In a cart's 24 V power chain, fuse, contactors and fuse block stand in a row, and this link joins the terminal of one to that of the next. The two M6 studs are 45 mm apart, with their seats level; an insulating rib stands 14 mm beyond one stud's centre in line with them, and a stud of the opposite pole lies 27 mm to the side of the other. The link carries 62 A without end and 140 A for short peaks in a closed, sealed bay, and 300 a year are wanted.

A strip of copper is shorter than any cable with two lugs and saves two crimps, each a place that could run hot. As the seats are level, it can stay flat.

The narrowest section is beside a stud hole. With a strip of 18 x 2 mm and a 6.6 mm hole, (18 - 6.6) x 2 = 22.8 mm² remain. That carries 62 A at 2.7 A/mm² and the peak at 6.1 A/mm². Over the 45 mm between the studs the loss is under 0.1 W, so the sealed bay hardly notices it.

The strip is 63 mm long and ends 9 mm beyond each stud, 5 mm short of the rib. Its edge stays 18 mm from the centre of the opposite stud. The holes leave 0.3 mm all round for units that aren't quite in place. It is cut by laser with 4 mm corners and tumbled to take off burrs.

CAD program (OpenSCAD, mm):

```openscad
// Busbar.

$fn = 96;

CLEAR_M6 = 6.6;
BUSBAR_SPAN = 45;
BUSBAR_T = 2;
eps = 0.01;

module pad(x, y, z, radius) {
    linear_extrude(z)
        offset(r = radius)
            square([x - 2 * radius, y - 2 * radius], center = true);
}

module holes(d, z, at) {
    for (p = at)
        translate([p[0], p[1], -eps])
            cylinder(d = d, h = z + 2 * eps);
}

difference() {
    pad(BUSBAR_SPAN + 18, 18, BUSBAR_T, 4);
    holes(CLEAR_M6, BUSBAR_T, [for (side = [-1, 1]) [side * BUSBAR_SPAN / 2, 0]]);
}
```
